- Clamps the four arm roots of a quadcopter from above and carries its electronics.
- Datum: aircraft centre, x left, y aft, in mm.
- Below: roots 7.5 thick on a 3 mm floor plate. M3 screws come up at (±15.25, ±15.25) and (±23.3, ±23.3) and must be tightened from below alone.
- The first four screws run on upward and carry two circuit boards on rubber grommets. The lower board needs cooling air through the middle.
- M3 screws at (±12.5, ±53.5) pass through into posts 5 across.
- A small board stands on spacers, with M2 screws from above at (±14.4, 42).
- Two battery leads, 4.2 thick, come from aft at x ±4, dive below this plate and rise again at y 24 into the lower board.
- Four motors, 148.5 out and 148.5 fore or aft, lift with 35 N each.
- 3,000 a year.

Since the screws are turned from below, their threads must stay put up here. Eight knurled M3 nuts are pressed into 4.2 mm holes from the top, and the screws' pull seats them harder. Four of the nuts also serve as feet for the lower board's grommets.

The plate is 3 mm 7075-T6, laser cut, drilled and anodised. Two motors on one side bend the hub by 2 × 35 × 148.5 = 10,400 N mm. Shared with the floor plate, 10.5 mm away at mid-thickness, that is a force of 990 N along the plate, which 3 mm carries easily.

Lobes reach 40 mm out along the arms to cover the outer screws. Fore and aft, two prongs on each side run to y ±57.5 over the roots and under the posts. The 15 mm channel between the rear prongs lets the leads, 12.2 mm across together, go down and, near its front end at y 20, come up again.

A 20 mm square window passes the air. The two M2 holes are tapped in the plate itself.

CAD program (CadQuery, mm):

```python
"""Middle plate."""

import math
import cadquery as cq

PLATE_T = 3
M3_CLEAR = 3.2
M2 = 2
PRESS_NUT_HOLE = 4.2
ARM_W = 15
SIDE_X, WAIST_X, CHANNEL_X = 17.3, 17.3, 7.5
ROOT_Y = 57.5
LOBE_END, CLAMP_AT = 40, 33  # along the arm
CHANNEL_Y = 20
STACK = 30.5  # flight stack pattern, 30.5 square
POST_X = 12.5
POST_Y = 53.5
ARM_EDGE = ARM_W / math.sqrt(2)  # where an arm's edge crosses the axes
HUB_WINDOW = 20  # lets air through to the speed controller
FILTER_SCREW = (14.4, 42)


def outline(corners):
    """A closed outline of straight lines through rounded corners (x, y, radius)."""
    points = [cq.Vector(x, y) for x, y, _ in corners]
    sketch = cq.Workplane("XY")
    for k, (_, _, radius) in enumerate(corners):
        here = points[k]
        back = (points[k - 1] - here).normalized()
        on = (points[(k + 1) % len(points)] - here).normalized()
        half = back.getAngle(on) / 2
        tangent = radius / math.tan(half)
        start, end = here + back * tangent, here + on * tangent
        middle = here + (back + on).normalized() * (radius / math.sin(half) - radius)
        sketch = sketch.lineTo(start.x, start.y) if k else sketch.moveTo(start.x, start.y)
        sketch = sketch.threePointArc((middle.x, middle.y), (end.x, end.y))
    return sketch.close()


def both_sides(half):
    """The corners of one half, followed by their mirror images."""
    return list(half) + [(-x, y, r) for x, y, r in reversed(half)]


def turned(corners, angle):
    c, s = math.cos(math.radians(angle)), math.sin(math.radians(angle))
    return [(x * c - y * s, x * s + y * c) for x, y in corners]


def pair(x, y):
    return [(x, y), (-x, y)]


def four(x, y):
    return pair(x, y) + pair(x, -y)


STACK_HOLES = four(STACK / 2, STACK / 2)
CLAMP_HOLES = four(*turned([(CLAMP_AT, 0)], 45)[0])
POST_HOLES = four(POST_X, POST_Y)
FILTER_SCREWS = pair(*FILTER_SCREW)
WAIST_R = 13
LOBE_R = 5
LOBE_TIP_R = 1.5
LOBE_PIT_R = 2.6
LOBE = [
    (*turned([(LOBE_END, -ARM_W / 2)], 45)[0], LOBE_R),
    (*turned([(LOBE_END, ARM_W / 2)], 45)[0], LOBE_TIP_R),
    (SIDE_X, SIDE_X + ARM_EDGE, LOBE_PIT_R),
]
WAIST = (WAIST_X, WAIST_X - ARM_EDGE, WAIST_R)
HUB_SIDE = [(x, -y, r) for x, y, r in reversed([WAIST] + LOBE)] + [WAIST] + LOBE  # both lobes of one side, from the front

prong = [(SIDE_X, ROOT_Y, 3), (CHANNEL_X, ROOT_Y, 2), (CHANNEL_X, CHANNEL_Y, 3)]
window = cq.Workplane("XY").rect(HUB_WINDOW, HUB_WINDOW).extrude(PLATE_T).edges("|Z").fillet(4)

plate = (
    outline(both_sides([(x, -y, r) for x, y, r in reversed(prong)] + HUB_SIDE + prong))
    .extrude(PLATE_T)
    .pushPoints(STACK_HOLES + CLAMP_HOLES)
    .circle(PRESS_NUT_HOLE / 2)
    .cutBlind(PLATE_T)
    .pushPoints(POST_HOLES)
    .circle(M3_CLEAR / 2)
    .cutBlind(PLATE_T)
    .pushPoints(FILTER_SCREWS)
    .circle(M2 / 2)
    .cutBlind(PLATE_T)
    .cut(window)
)

result = plate
```
